- Locks a carabiner's gate; worked by one gloved hand. It must slide 4.5 mm toward the hinge, then turn 80° clockwise seen from the gate's tip.
- Datum: hinge axis, Z toward the tip; heights with the sleeve pulled down.
- Gate: 15.8 mm body, 20.8 mm collar at Z 7 to 15.
- Stop and guide: a 5.95 mm rivet head at Z 0, reaching 12.2 mm from the gate's axis.
- Locked, it covers the frame's nose, Z 66.5 to 73, on the gate's outer side. Unlocked, it clears that nose.
- Frame tongue, 6.5 mm thick, swings through the hinge end on the inner side and must then hold the sleeve unlocked.
- Lift spring pushes up through a 20.7 mm ring at Z 33, 8.7 N.
- Twist spring: up to 18.9 mm across, Z 38 to 49.5; 1 mm leg at 8.7 mm radius, up to Z 61; 101 N·mm.
- Rain and grit; 4,000 a year.

The forces are small, so 6061-T6 tube is enough, turned and anodised. The bore steps with its contents: 21 mm over collar and lift spring, 19.4 mm round the twist spring, 16 mm as upper guide. The step at Z 33 takes the ring. A broached keyway 2 mm wide holds the spring's leg.

An L-shaped slot, 6.2 mm wide, runs on the rivet's head: a short axial leg locks, a long leg gives the 80°. Two overlapping straight cuts make the long leg.

The rim is cut down to Z 61, below the nose, except for a lip up to Z 69.5. When the sleeve rises 4.5 mm, the lip reaches Z 74 and shuts the nose in.

A 12 mm notch in the skirt lets the tongue in, and its edge then stops the sleeve from turning back. The open skirt also sheds grit. For gloves there is a diamond knurl 24.5 mm long, rolled before boring because the finished wall is thin, down to 1 mm at the waist.

The model, in FreeCAD:

```python
"""Sleeve."""

import math

import FreeCAD as App
import Part
from FreeCAD import Vector

EDGE, BREAK = 0.5, 0.3  # chamfers and small fillets
SLIDE, TWIST = 4.5, 80
SKIRT_END, WAIST_AT, KNURL_FROM, KNURL_TO, COVE_AT, BAND_FROM, RIM, LIP = -11, 12, 25, 49.5, 51.5, 55.5, 61, 69.5
SKIRT_D, WAIST_D, FLARE_D, KNURL_D, COVE_D, BAND_D, SKIRT_R = 24, 23, 23.7, 24.4, 23.2, 24.4, 1
KNURL_STARTS, KNURL_ROWS, KNURL_DEPTH = 48, 18, 0.3
TRACK_W, TRACK_LAP = 6.2, 8  # the L-shaped slot: two straight cuts that overlap
LIP_EDGE, LIP_R, LIP_CORNER = -8, 3, 1.5  # the lip's flat inside turns in behind the nose like a wedge
SLEEVE_BORE, COIL_BORE, GUIDE_BORE, LIP_BORE = 21, 19.4, 16, 17
STEP_AT, GUIDE_FROM, GUIDE_TO = 33, 50, 58.5
KEY_W, KEY_TO = 2, 9.6  # for the twist spring
SKIRT_NOTCH_X, SKIRT_NOTCH_W, SKIRT_NOTCH_TOP = 4.2, 12, 9.5  # clears the tongue by 5 degrees of twist


def tangent_arc(start, tangent, end):
    """The arc that leaves start along the tangent and runs to end."""
    chord = end - start
    halfway = Vector(tangent).normalize() + Vector(chord).normalize()
    middle = start + halfway * (chord.Length ** 2 / (2 * halfway.dot(chord)))
    return Part.Arc(start, middle, end).toShape()


def outline(corners):
    """The face inside a polygon of (u, v, corner radius)."""
    points = [Vector(0, u, v) for u, v, radius in corners]
    bends = []
    for i, corner in enumerate(points):
        back = (points[i - 1] - corner).normalize()
        onward = (points[(i + 1) % len(points)] - corner).normalize()
        setback = corners[i][2] / math.tan(back.getAngle(onward) / 2)
        bends.append((corner + back * setback, corner + onward * setback))
    edges = []
    for i, (start, end) in enumerate(bends):
        previous = bends[i - 1][1]
        edges.append(Part.makeLine(previous, start))
        if corners[i][2]:
            edges.append(tangent_arc(start, start - previous, end))
    return Part.Face(Part.Wire(edges))


def knurl():
    """A ring of diamond pyramids: the nodes of a lattice lie in turn at root and crest, and a groove halves each cell."""
    def node(i, j):
        radius = KNURL_D / 2 - KNURL_DEPTH * ((i + j + 1) % 2)
        angle = i * math.pi / KNURL_STARTS
        return Vector(radius * math.cos(angle), radius * math.sin(angle),
                      KNURL_FROM + j * (KNURL_TO - KNURL_FROM) / KNURL_ROWS)

    around = range(2 * KNURL_STARTS)
    facets = [[node(i, j) for i in around] for j in (0, KNURL_ROWS)]
    for i in around:
        for j in range(KNURL_ROWS):
            low, high = (i + 1, i) if (i + j) % 2 else (i, i + 1)
            facets += [[node(low, j), node(high, j + 1), crest] for crest in (node(high, j), node(low, j + 1))]
    faces = [Part.Face(Part.makePolygon(facet + facet[:1])) for facet in facets]
    solid = Part.Solid(Part.Shell(faces))
    return solid.cut(Part.makeCylinder(SLEEVE_BORE / 2 + EDGE, LIP))


def radial(face, angle, both=False):
    """A face in the YZ plane, extruded outwards from the sleeve's axis and turned that way from +X."""
    if both:
        solid = face.translated(Vector(-KNURL_D, 0, 0)).extrude(Vector(2 * KNURL_D, 0, 0))
    else:
        solid = face.extrude(Vector(KNURL_D, 0, 0))
    return solid.rotated(Vector(0, 0, 0), Vector(0, 0, 1), angle)


SLEEVE_INSIDE = [(SLEEVE_BORE / 2 + BREAK, SKIRT_END), (SLEEVE_BORE / 2, SKIRT_END + BREAK), (SLEEVE_BORE / 2, STEP_AT),
                 (COIL_BORE / 2, STEP_AT), (COIL_BORE / 2, GUIDE_FROM), (GUIDE_BORE / 2, GUIDE_FROM), (GUIDE_BORE / 2, GUIDE_TO),
                 (LIP_BORE / 2, GUIDE_TO), (LIP_BORE / 2, LIP)]
RIM_CUT = [(BAND_D, RIM, 0), (LIP_EDGE, RIM, LIP_R), (LIP_EDGE, LIP, LIP_CORNER), (LIP_EDGE - 3, LIP, 0), (LIP_EDGE, LIP + 2, 0), (BAND_D, LIP + 2, 0)]
SKIRT_NOTCH = [(-SKIRT_NOTCH_X, SKIRT_END - 4, 0), (-SKIRT_NOTCH_X, SKIRT_NOTCH_TOP, LIP_R),
               (SKIRT_NOTCH_W - SKIRT_NOTCH_X, SKIRT_NOTCH_TOP, LIP_R), (SKIRT_NOTCH_W - SKIRT_NOTCH_X, SKIRT_END - 4, 0)]

skirt_edge = Vector(SKIRT_D / 2 - SKIRT_R, 0, SKIRT_END)
skirt_side = Vector(SKIRT_D / 2, 0, SKIRT_END + SKIRT_R)
skirt_top = Vector(SKIRT_D / 2, 0, -SLIDE)
flare = Vector(FLARE_D / 2, 0, KNURL_FROM)
knurl_end = Vector(COVE_D / 2, 0, KNURL_TO)
cove = Vector(COVE_D / 2, 0, COVE_AT)
band = Vector(BAND_D / 2, 0, BAND_FROM)
profile = Part.Wire([
    tangent_arc(skirt_edge, Vector(1, 0, 0), skirt_side),
    Part.makeLine(skirt_side, skirt_top),
    Part.Arc(skirt_top, Vector(WAIST_D / 2, 0, WAIST_AT), flare).toShape(),
    Part.makeLine(flare, knurl_end),
    Part.makeLine(knurl_end, cove),
    tangent_arc(cove, Vector(0, 0, 1), band),
    Part.makePolygon(
        [band, Vector(BAND_D / 2, 0, LIP - EDGE), Vector(BAND_D / 2 - EDGE, 0, LIP)]
        + [Vector(r, 0, z) for r, z in reversed(SLEEVE_INSIDE)]
        + [skirt_edge]
    ),
])
sleeve = Part.Face(profile).revolve(Vector(0, 0, 0), Vector(0, 0, 1), 360)

# track of the rivet's head: the unlocked end
track_r = TRACK_W / 2
top_left, top_right = Vector(0, -TRACK_LAP, track_r), Vector(0, 0, track_r)
bottom_left, bottom_right = Vector(0, -TRACK_LAP, -track_r), Vector(0, 0, -track_r)
track = Part.Wire([
    Part.makeLine(top_left, top_right),
    tangent_arc(top_right, Vector(0, 1, 0), bottom_right),
    Part.makeLine(bottom_right, bottom_left),
    tangent_arc(bottom_left, Vector(0, -1, 0), top_left),
])
sleeve = sleeve.cut(radial(Part.Face(track), 0))

# its corner and locking leg
top_left, top_right = Vector(0, 0, track_r), Vector(0, TRACK_LAP, track_r)
bottom_right, corner = Vector(0, TRACK_LAP, -track_r), Vector(0, track_r, -track_r)
leg_right, leg_left = Vector(0, track_r, -SLIDE), Vector(0, -track_r, -SLIDE)
leg_top = Vector(0, -track_r, 0)
track = Part.Wire([
    Part.makeLine(top_left, top_right),
    tangent_arc(top_right, Vector(0, 1, 0), bottom_right),
    Part.makeLine(bottom_right, corner),
    Part.makeLine(corner, leg_right),
    tangent_arc(leg_right, Vector(0, 0, -1), leg_left),
    Part.makeLine(leg_left, leg_top),
    tangent_arc(leg_top, Vector(0, 0, 1), top_left),
])
sleeve = sleeve.cut(radial(Part.Face(track), -TWIST))

# the rim is cut down, but for the lip that covers the nose when locked
sleeve = sleeve.cut(radial(outline(RIM_CUT), -TWIST, both=True))

# the notch straddles the tongue while the gate is open, and bares the rivet's tail when locked
sleeve = sleeve.cut(radial(outline(SKIRT_NOTCH), 90))

sleeve = sleeve.cut(Part.makeBox(KEY_TO, KEY_W, LIP - GUIDE_FROM, Vector(0, -KEY_W / 2, GUIDE_FROM)))
sleeve = sleeve.removeSplitter().fuse(knurl())

result = sleeve
Part.show(result)
```
